This is the fixed body of a robot-joint reducer. It carries 202 internal teeth. Measure x from its motor end.

- Motor adapter: 90 H7 bore, 3.5 deep, flat face at x = 3, twelve M6 screws on 104. Grease-tight.
- Robot housing: face at x = 15, 113 H7 bore, twelve M6 bolts on 125. Everything beyond passes the bore.
- Bearing ring: face at x = 38, recess 92 across and 4 deep, its mouth opened to 96 for the first 1.15 to hold an O-ring against this part's face, sixteen M4 screws on 104 reaching 6.8 in, one 3 mm dowel on the same circle.
- Toothed steel cup, 40 HRC: 200 teeth, module 0.4, 20 degree involute, shift 3.25, thinned by 0.078 at x = 9, tips 82.96. It slides in round from the bearing side. A wave then lifts it 0.45 at x = 9, in two opposite zones. Its teeth are full from x = 2 to 15.5.

Peak torque 333 Nm; side load 3.1 kN at x = 148. 3,000 a year, at low cost.

One piece has to hold teeth, pilots and threads, so I cast it in ductile iron and turn it in two chuckings. The iron's graphite runs well on the hard cup.

The 202 teeth are broached, which is quick at 3,000 a year. The roots are 84.25 across, so a mouth of 85 and a cavity of 87 let the broach pass. The teeth run from x = 2 to 16, centred on the wave's plane. Their tips are 83 across and clear the round cup by 0.02 a side. Each gap copies the lifted cup tooth less 0.003, so both flanks touch, and the tips are relieved by 0.08 a flank to let teeth enter. Broaching alone doesn't hold 0.003, so each body is gauged, sorted in steps of 0.004 of diameter, and paired with a cup and a cam with its bearing whose grades give that preload.

The flange is 138 across, just outside the M6 heads. The motor threads are blind and sit outside a 1.15 deep O-ring gland, so no hole passes the seal. A 91.98 spigot centres the bearing ring.

The part in CadQuery (millimetres):

```python
"""Circular spline. Its z is the brief's x, from the motor end. The wave comes from an oval cam in a ball bearing inside the cup, with its balls at z = 9."""

from math import acos, cos, degrees, pi, radians, sin, tan
import cadquery as cq

EDGE = 0.5  # usual chamfer and lead-in
SMALL_EDGE = 0.3
ROOT = 0.4  # radius at the foot of a shoulder
PILOT_PLAY = 0.02  # comes off every spigot
FLANGE_D, FLANGE_T = 138, 12
MOTOR_PILOT_D, MOTOR_PILOT_L = 90, 3  # h7, centres the motor adapter
PILOT_D, PILOT_L = 113, 5  # h7, centres the unit in its host
BARREL_D, BARREL_L = 112, 23  # length from the flange to the seam
SPIGOT_D, SPIGOT_L = 92, 3.5
CAVITY_D = 87
MOUNT_HOLES, MOUNT_HOLE_D, MOUNT_CIRCLE = 12, 6.6, 125  # for M6 bolts
MOTOR_HOLES, MOTOR_THREAD, MOTOR_CIRCLE = 12, 6, 104  # blind, and outside the adapter's O-ring
MOTOR_THREAD_L, MOTOR_DRILL_L = 10, 13
FLANGE_BACK = MOTOR_PILOT_L + FLANGE_T
SEAM = FLANGE_BACK + BARREL_L
GLAND_W = 2
GLAND_DEPTH = 1.15
ADAPTER_GLAND_D = 91
RATIO = 100
CUP_TEETH, RING_TEETH = 2 * RATIO, 2 * RATIO + 2
MODULE, PRESSURE_ANGLE, SHIFT = 0.4, 20, 3.25
WAVE = 0.45  # the cam lifts the cup by this on each side, over the balls
FRONT_TAPER, REAR_TAPER = 0.44, 0.35  # degrees on each flank, before and behind the knee
KNEE_AT, CREST_AT = 8, 13.5  # from the cup's mouth
CUP_TIP_D, RING_TIP_D, RING_ROOT_D = 82.96, 83, 84.25  # the round cup slides through the ring's tips in any position
TIP_RELIEF, TIP_RELIEF_D = 0.08, 83.24  # off each flank of the ring's tips: teeth come in with 0.1 or more to spare for wind-up
MESH_PRELOAD = 0.003  # off the width of the ring's gaps, so that both flanks touch and the mesh has no backlash
RING_TEETH_AT, RING_TEETH_W = 2, 14  # centred on the balls
MOUTH_D = 85  # relief in front of the ring's teeth
CUP_AT = 0.5
RING_SCREWS = 16
RING_THREAD = 4
RING_CIRCLE = 104
RING_THREAD_L, RING_DRILL_L = 8.5, 11
RING_SCREW_START = 180 / RING_SCREWS
PIN_TIGHT = 2.98
DOWEL_DRILL_L = 6.5
SEAM_DOWEL_ANGLE = 180
FLEX_INNER_W = 9
CAM_AT, CAM_W = 4, 10.5
CAM_SHOULDER_W = 1
BALLS_AT = CAM_AT + CAM_W - CAM_SHOULDER_W - FLEX_INNER_W / 2
PITCH = {3: 0.5, 4: 0.7, 6: 1, 8: 1.25, 10: 1.5}  # ISO coarse threads
DRILL_POINT = 140


def polar(radius, angle):
    return radius * cos(radians(angle)), radius * sin(radians(angle))


def turned(corners):
    """A turned piece, from its half section. A corner is (diameter, z), or (diameter, z, "C" or "R", size) with a chamfer or a radius. The last corner is sharp."""
    points = [cq.Vector(d / 2, z) for d, z, *_ in corners]
    outline = cq.Workplane("XZ").moveTo(points[-1].x, points[-1].y)
    for i, (_, _, *edge) in enumerate(corners[:-1]):
        here = points[i]
        if not edge:
            outline = outline.lineTo(here.x, here.y)
            continue
        kind, size = edge
        start, end = [here + (p - here).normalized() * size for p in (points[i - 1], points[i + 1])]
        outline = outline.lineTo(start.x, start.y)
        if kind == "C":
            outline = outline.lineTo(end.x, end.y)
        else:
            outline = outline.tangentArcPoint((end.x, end.y), relative=False)
    return outline.close().revolve(360, (0, 0, 0), (0, 1, 0))


def thinning(z):
    """What the taper takes off a tooth's width at z from the cup's mouth, at the hob's reference circle."""
    front, rear = tan(radians(FRONT_TAPER)), tan(radians(REAR_TAPER))
    return 2 * (rear * abs(CREST_AT - z) + (front - rear) * (CREST_AT - min(z, KNEE_AT)))


def tooth_width(d, z):
    """Of a tooth of the round cup, at the diameter d and at z from the mouth."""
    involute = lambda angle: tan(angle) - angle
    hob = radians(PRESSURE_ANGLE)
    flank = acos(MODULE * CUP_TEETH * cos(hob) / d)
    return d * ((pi / 2 + 2 * SHIFT * tan(hob) - thinning(z) / MODULE) / CUP_TEETH + involute(hob) - involute(flank))


def ring_teeth_outline():
    """Corners of the ring's gaps: the cup's tooth over the balls, lifted by the wave, and opened at the ring's tips by their relief."""
    half = lambda d, relief: degrees((tooth_width(d - 2 * WAVE, BALLS_AT - CUP_AT) - MESH_PRELOAD + 2 * relief) / d)
    flank = [(d / 2, half(d, relief)) for d, relief in ((RING_TIP_D, TIP_RELIEF), (TIP_RELIEF_D, 0), (CUP_TIP_D + 2 * WAVE, 0), (RING_ROOT_D, 0))]
    gap = [(r, -angle) for r, angle in flank] + flank[::-1]
    return [polar(r, 360 * k / RING_TEETH + angle) for k in range(RING_TEETH) for r, angle in gap]


def blind_hole(d, depth, thread=0, thread_depth=0):
    """A drilled hole down from z = 0 with its point; a thread stands in it at its major diameter."""
    mouth = [(thread, 0), (thread, -thread_depth), (d, -thread_depth)] if thread else [(d, 0)]
    point = d / 2 / tan(radians(DRILL_POINT / 2))
    return turned([(0, 0), *mouth, (d, -depth), (0, -depth - point)])


def tap_drill(thread):
    return round(thread - PITCH[thread] + 0.01, 1)


def tapped_hole(thread, thread_depth, drill_depth):
    return blind_hole(tap_drill(thread), drill_depth, thread, thread_depth)


def facing_motor(z):
    """A face at z that looks toward the motor."""
    return cq.Workplane(cq.Plane(origin=(0, 0, z), xDir=(1, 0, 0), normal=(0, 0, -1)))


teeth_end = RING_TEETH_AT + RING_TEETH_W
spigot_d = SPIGOT_D - PILOT_PLAY
body = turned([
    (MOUTH_D, 0, "C", SMALL_EDGE), (MOTOR_PILOT_D, 0, "C", EDGE), (MOTOR_PILOT_D, MOTOR_PILOT_L, "R", ROOT),
    (FLANGE_D, MOTOR_PILOT_L, "C", EDGE), (FLANGE_D, FLANGE_BACK, "C", EDGE), (PILOT_D, FLANGE_BACK, "R", ROOT),
    (PILOT_D, FLANGE_BACK + PILOT_L), (BARREL_D, FLANGE_BACK + PILOT_L + EDGE), (BARREL_D, SEAM, "C", SMALL_EDGE),
    (spigot_d, SEAM, "R", ROOT), (spigot_d, SEAM + SPIGOT_L, "C", EDGE), (CAVITY_D, SEAM + SPIGOT_L, "C", EDGE),
    (CAVITY_D, teeth_end + (CAVITY_D - RING_TIP_D) / 2), (RING_TIP_D, teeth_end),
    (RING_TIP_D, RING_TEETH_AT + (MOUTH_D - RING_TIP_D) / 4), (MOUTH_D, RING_TEETH_AT)])
motor_hole = tapped_hole(MOTOR_THREAD, MOTOR_THREAD_L, MOTOR_DRILL_L).val()
ring_hole = tapped_hole(RING_THREAD, RING_THREAD_L, RING_DRILL_L).val()
dowel_hole = blind_hole(PIN_TIGHT, DOWEL_DRILL_L)

mount_holes = (
    facing_motor(MOTOR_PILOT_L)
    .polarArray(MOUNT_CIRCLE / 2, 0, 360, MOUNT_HOLES)
    .circle(MOUNT_HOLE_D / 2)
    .extrude(-FLANGE_T)
)
motor_holes = (
    facing_motor(MOTOR_PILOT_L)
    .polarArray(MOTOR_CIRCLE / 2, 180 / MOTOR_HOLES, 360, MOTOR_HOLES)
    .eachpoint(lambda place: motor_hole.moved(place), True)
)
gland = (  # of the adapter's O-ring
    cq.Workplane("XY", origin=(0, 0, MOTOR_PILOT_L))
    .circle(ADAPTER_GLAND_D / 2 + GLAND_W)
    .circle(ADAPTER_GLAND_D / 2)
    .extrude(GLAND_DEPTH)
)
ring_holes = (
    cq.Workplane("XY", origin=(0, 0, SEAM))
    .polarArray(RING_CIRCLE / 2, RING_SCREW_START, 360, RING_SCREWS)
    .eachpoint(lambda place: ring_hole.moved(place), True)
)
tooth_gaps = cq.Workplane("XY").polyline(ring_teeth_outline()).close().extrude(SEAM)

result = (
    body
    .cut(mount_holes)
    .cut(motor_holes)
    .cut(gland)
    .cut(ring_holes)
    .cut(dowel_hole.translate((*polar(RING_CIRCLE / 2, SEAM_DOWEL_ANGLE), SEAM)))
    .cut(tooth_gaps)
)
```
